- Housing of a tilting camera head. It must shed 11 W in still air and keep out rain.
- Datum: middle of the tilt axis; x along it, y to the rear, z up.
- Bearings: 37 mm outside, 7 wide, from x = ±37 to ±44. Yoke arms begin at ±45.5; the yoke below is 78 mm from the axis.
- Range: -20 to +90°, with hard stops 5° beyond. A fixed 4 mm peg in the right arm points inward to x = -42.3, 28 mm above the axis.
- The front part seats at y = -41 and brings cameras on a shelf. Two M3 screws from behind, at x = ±6, z = -15.5, draw it in; the shelf ends at y = 55.4, and thermal gap filler joins it to the shell.
- Tilt motor's bracket: a flat at y = 36.2, with M3 threads at x = -14, z = -44.6 and -28.6.
- 60 a year.

Heat decides the material. With about 0.06 m² of surface, 11 W warm an aluminium shell by some 16 K. Sixty a year don't pay for a die, so it is sand-cast in A356 round one core.

A ball of 74 mm radius turns 4 mm clear of the yoke at any tilt. Its sides are cut flat to 88 mm, between the arms. The wall is 4 mm, but 9 mm at the bearings. Their seats are milled to 36.98 mm for a press fit, the second located from the first.

The peg runs in an arc groove in the right side, 5 mm wide and 2 deep, whose ends are both stops. The peg has 0.5 mm of play at each end, which is 1° at its radius, so the groove's arc runs only from -24 to 94°: from -25 to 95°, it would stop the head 6° past the range, not 5°. Since the groove takes half the wall, the bearing boss spreads out beneath it.

Inside, two pads are milled flat, for the motor's bracket and behind the shelf. The rear screws sit in deep 6.5 mm counterbores with 4 mm of metal under their heads. Their 3.4 mm holes run through into the housing, and plain heads alone would let rain in, so the screws go in with sealant under their heads. It is renewed whenever the front part has been off. Shallow radial grooves mark both sides.

The model, in CadQuery:

```python
"""Head shell. A ball with flat, ribbed sides, open at the front; the origin is on the tilt axis."""

from math import atan2, cos, degrees, hypot, radians, sin
import cadquery as cq

PRESS = 0.02
B6805 = (25, 28.8, 37, 7)
HEAD_R = 74
HEAD_W = 88
FACE_Y = -41
HEAD_RIBS, HEAD_RIB_R, HEAD_RIB_GROOVE = 60, (47, 63), (2.5, 1.2)
HEAD_WALL = 4
TILT_STOP_R = 28
TILT_STOPS = (-24, 94)  # ends of the groove's arc; the peg's play adds a degree at each
TILT_GROOVE = (5, 2)
FINE_MODULE = 0.5
FINE_TEETH = (20, 140)
FINE_CENTRES = FINE_MODULE * sum(FINE_TEETH) / 2
STEPPER = 35
TILT_MOTOR_ANGLE = -70
CARRIER_Z = (-19, -12)
CARRIER_END = 56
PITCH = {3: 0.5, 4: 0.7, 5: 0.8, 6: 1, 8: 1.25, 10: 1.5, 12: 1.5, 16: 1.5}
CLEAR = {3: 3.4, 4: 4.5, 5: 5.5, 6: 6.6, 8: 9, 10: 11}
SIDES = (1, -1)


def polar(r, angle):
    return r * cos(radians(angle)), r * sin(radians(angle))


def mirrored(points):
    """An outline from its right half."""
    return [*points, *((-x, y) for x, y in reversed(points))]


def ball(r, width, front):
    """A ball with flat sides and a flat front."""
    return (
        cq.Workplane(cq.Plane((0, 0, 0), (0, -1, 0), (1, 0, 0)))
        .sphere(r)
        .intersect(
            cq.Workplane("XY", origin=(0, front, 0))
            .box(width, 3 * r, 3 * r, centered=(True, False, True))
        )
    )


def drill(y, points, d, depth):
    """Round holes from the plane at y; a positive depth runs towards the front."""
    return cq.Workplane("XZ", origin=(0, y, 0)).pushPoints(points).circle(d / 2).extrude(depth)


def face_opening(inset):
    """Round below, with shoulders and a hood over the lamps."""
    w, r = HEAD_W / 2 - 1 - inset, 60.5 - inset
    plane = cq.Workplane("XZ", origin=(0, FACE_Y, 0))
    return (
        plane
        .polyline(mirrored([(22 - inset, r + 5), (31 - inset, 47 - inset / 2), (w, 33 - inset / 2), (w, -r - 5)]))
        .close()
        .extrude(-HEAD_WALL)
        .edges("|Y").edges(">>Z[1]").fillet(25)
        .edges("|Y").edges(">>Z[-2]").fillet(12)
        .intersect(plane.circle(r).extrude(-HEAD_WALL))
        .edges("|Y")
        .filter(lambda e: abs(hypot(e.Center().x, e.Center().z) - r) < 0.01)
        .fillet(12 - inset)
    )


TILT_PINION = polar(FINE_CENTRES, TILT_MOTOR_ANGLE)
MOTOR_BRACKET_Y = TILT_PINION[0] + STEPPER / 2 + 5
MOTOR_BRACKET_SCREWS = [(-14, TILT_PINION[1] + v) for v in (-7, 9)]
CARRIER_SCREWS = [(s * 6, sum(CARRIER_Z) / 2) for s in SIDES]
CARRIER_SEAT = CARRIER_END + 4  # the screws' heads are bedded here on sealant, against rain
HEAD_PADS = [(MOTOR_BRACKET_Y, MOTOR_BRACKET_SCREWS), (CARRIER_END, CARRIER_SCREWS)]
PAD_W, HEAD_BOSS_R = 10, B6805[2] / 2 + 4.5


def make_head_room():
    """The hollow of the head, round its bearings' bosses and its two pads."""
    inner, boss = HEAD_W / 2 - HEAD_WALL, HEAD_W / 2 - B6805[3] - 2
    room = ball(HEAD_R - HEAD_WALL, 2 * inner, FACE_Y + HEAD_WALL)
    for s, foot in ((1, HEAD_BOSS_R + 1), (-1, TILT_STOP_R + 7)):  # on the right, the boss spreads under the stop's groove
        room = room.cut(
            cq.Workplane(obj=cq.Solid.makeCone(
                HEAD_BOSS_R, foot, inner - boss, cq.Vector(s * boss, 0, 0), cq.Vector(s, 0, 0)
            ))
        )
    for y, ((ax, az), (bx, bz)) in HEAD_PADS:
        room = room.cut(
            cq.Workplane("XZ", origin=(0, y, 0))
            .center((ax + bx) / 2, (az + bz) / 2)
            .slot2D(hypot(bx - ax, bz - az) + PAD_W, PAD_W, degrees(atan2(bz - az, bx - ax)))
            .extrude(-HEAD_R)
        )
    return room


def tilt_groove():
    """The yoke's peg runs in it, and meets its ends 5 degrees past the tilt's range."""
    start, end = (90 + a for a in TILT_STOPS)
    middle = (start + end) / 2
    inside, outside = TILT_STOP_R - TILT_GROOVE[0] / 2, TILT_STOP_R + TILT_GROOVE[0] / 2
    return (
        cq.Workplane("YZ", origin=(-HEAD_W / 2, 0, 0))
        .moveTo(*polar(outside, start))
        .threePointArc(polar(outside, middle), polar(outside, end))
        .tangentArcPoint(polar(inside, end), relative=False)
        .threePointArc(polar(inside, middle), polar(inside, start))
        .tangentArcPoint(polar(outside, start), relative=False)
        .close()
        .extrude(TILT_GROOVE[1])
    )


half, seat, (r0, r1), (groove, deep) = HEAD_W / 2, (B6805[2] - PRESS) / 2, HEAD_RIB_R, HEAD_RIB_GROOVE

# bearing seat, with a shoulder behind and a chamfer at its mouth
bore = B6805[2] / 2 - 1.5
bearing = (
    cq.Workplane("XY")
    .polyline([
        (half - 12, 0),
        (half - 12, bore),
        (half - B6805[3], bore),
        (half - B6805[3], seat),
        (half - 0.5, seat),
        (half, seat + 0.5),
        (half, 0),
    ])
    .close()
    .revolve(360, (0, 0, 0), (1, 0, 0))
)
grooves = (
    cq.Workplane("YZ", origin=(half, 0, 0))
    .polarArray((r0 + r1) / 2, 0, 360, HEAD_RIBS)
    .slot2D(r1 - r0, groove)
    .extrude(-deep)
)

part = (
    ball(HEAD_R, HEAD_W, FACE_Y)
    .cut(make_head_room())
    .cut(face_opening(3))
    .cut(bearing)
    .cut(bearing.mirror("YZ"))
    .cut(grooves)
    .cut(grooves.mirror("YZ"))
    .cut(tilt_groove())
    .cut(drill(HEAD_R, CARRIER_SCREWS, 6.5, HEAD_R - CARRIER_SEAT))
    .cut(drill(HEAD_R, CARRIER_SCREWS, CLEAR[3], HEAD_R - CARRIER_END))
    # a blind tapped hole is drilled three pitches deeper than its thread
    .cut(drill(MOTOR_BRACKET_Y, MOTOR_BRACKET_SCREWS, 3, -8))
    .cut(drill(MOTOR_BRACKET_Y, MOTOR_BRACKET_SCREWS, 3 - PITCH[3], -(8 + 3 * PITCH[3])))
)

result = part
```
